Turning this part by hand closes the jaws of a bench gripper.

- It runs on a screw that does not turn: 12 mm nominal thread, pitch 2 mm, ridges 1 mm deep with 35 degree flanks, crests 11.6 mm across. The screw has two flats 7.6 mm apart, so only part of each turn carries thread.
- It bears on the underside of a jaw block 24 mm wide and 22.6 mm thick. The screw comes out at the middle of the width, 13.8 mm from one face of the thickness.
- With the jaws 25 mm open, 23 mm of screw stands out of the block, and the nut should be fully on it.
- It must pull up to 105 N by finger torque, and stay put when let go.
- Room temperature up to 35 °C. Yearly need: 100, with no tooling.

The screw's flats leave only about half of each turn with thread, so the nut needs length. At 15 mm it has some seven turns, worth about three and a half full ones, and it still fits on the 23 mm that stands out.

To pull 105 N with friction at 0.3, the fingers must give about 0.5 N m (105 N x 4.7 mm). That is a very hard twist, and whether fingers reach it has to be tested. So the nut is 20.6 mm across, with 16 flutes. A larger one would turn more easily, but this one already stands 1.5 mm past the block's nearer face. The 2 mm pitch is shallow enough to lock itself.

It is printed in PLA on its chamfered end, with the bearing face up. The thread stands upright and needs no support. Both ends of the hole are countersunk, so the nut starts easily on the interrupted thread.

The model, in build123d:

```python
"""Gripper nut."""

from collections import namedtuple
from functools import cache
from math import ceil, radians, tan
from build123d import *

FLANK = 35  # of the thread: prints without drooping
Thread = namedtuple("Thread", "d pitch depth crest ease")
JAW_THREAD = Thread(12, 2, 1, 0.33, 0)  # the nut's; the screw is 0.2 smaller a side, and has two flats; the gripper's print settings ease the fit further
KNOB_D = 20.6
NUT_L = 15
FLUTES = (16, 2.4, 0.7)
KNOB_EDGE = 2
FLUTE_RUNOUT = 1
UP = (Align.CENTER, Align.CENTER, Align.MIN)
DOWN = (Align.CENTER, Align.CENTER, Align.MAX)


def root_radius(thread, play=0.0):
    return thread.d / 2 - thread.depth - play


@cache
def threaded_rod(thread, length, play=0.0, ease=0.0):
    """A right-hand thread along z, with a crest on +x at z = 0. It runs on past z = 0 and z = length."""
    pitch = thread.pitch
    root, crest, turns = root_radius(thread, play), thread.d / 2 - play, ceil(length / pitch)
    out = crest + pitch / 40
    narrow = thread.crest / 2 + ease
    wide = narrow + (out - root) * tan(radians(FLANK))
    with BuildPart() as groove:
        with BuildLine() as path:
            Helix(pitch, pitch, root)
        with BuildSketch(Plane.XZ):
            Polygon((root, -narrow), (out, -wide), (out, wide), (root, narrow), align=None)
        sweep(path=path.line, is_frenet=True)
    with BuildPart() as rod:
        with Locations((0, 0, -pitch / 3)):
            Cylinder(crest, length + 2 * pitch / 3, rotation=(0, 0, 100), align=UP)
        with Locations(*[(0, 0, (turn + 0.5) * pitch) for turn in range(-2, turns + 1)]):
            add(groove.part, mode=Mode.SUBTRACT)
    return rod.part


@cache
def tapped_hole(thread, length, both_ends=True):
    """The room of a female thread from z = 0 to length, countersunk at z = 0 or at both ends."""
    mouth, core = thread.d / 2 + 0.1, root_radius(thread) - 0.1
    with BuildPart() as room:
        add(threaded_rod(thread, length))
        Cone(mouth, core, mouth - core, align=UP)
        if both_ends:
            with Locations((0, 0, length)):
                Cone(core, mouth, mouth - core, align=DOWN)
    return room.part


def knob(d, length, edge, flutes):
    """A fluted grip under z = 0."""
    count, flute_d, depth = flutes
    with BuildPart() as flute:
        with BuildSketch(Plane.XZ):
            SlotOverall(length - edge - FLUTE_RUNOUT, flute_d, rotation=90)
            split(bisect_by=Plane.YZ)
        revolve(axis=Axis.Z)
    with BuildPart() as grip:
        Cylinder(d / 2, length, align=DOWN)
        chamfer(grip.edges().sort_by(Axis.Z)[0], edge)
        with Locations((0, 0, (edge - FLUTE_RUNOUT - length) / 2)), PolarLocations((d + flute_d) / 2 - depth, count, 180 / count):
            add(flute.part, mode=Mode.SUBTRACT)
    return grip.part


with BuildPart() as nut:
    add(knob(KNOB_D, NUT_L, KNOB_EDGE, FLUTES))
    with Locations(Rot(180, 0, 0)):
        add(tapped_hole(JAW_THREAD, NUT_L), mode=Mode.SUBTRACT)

result = nut.part
```
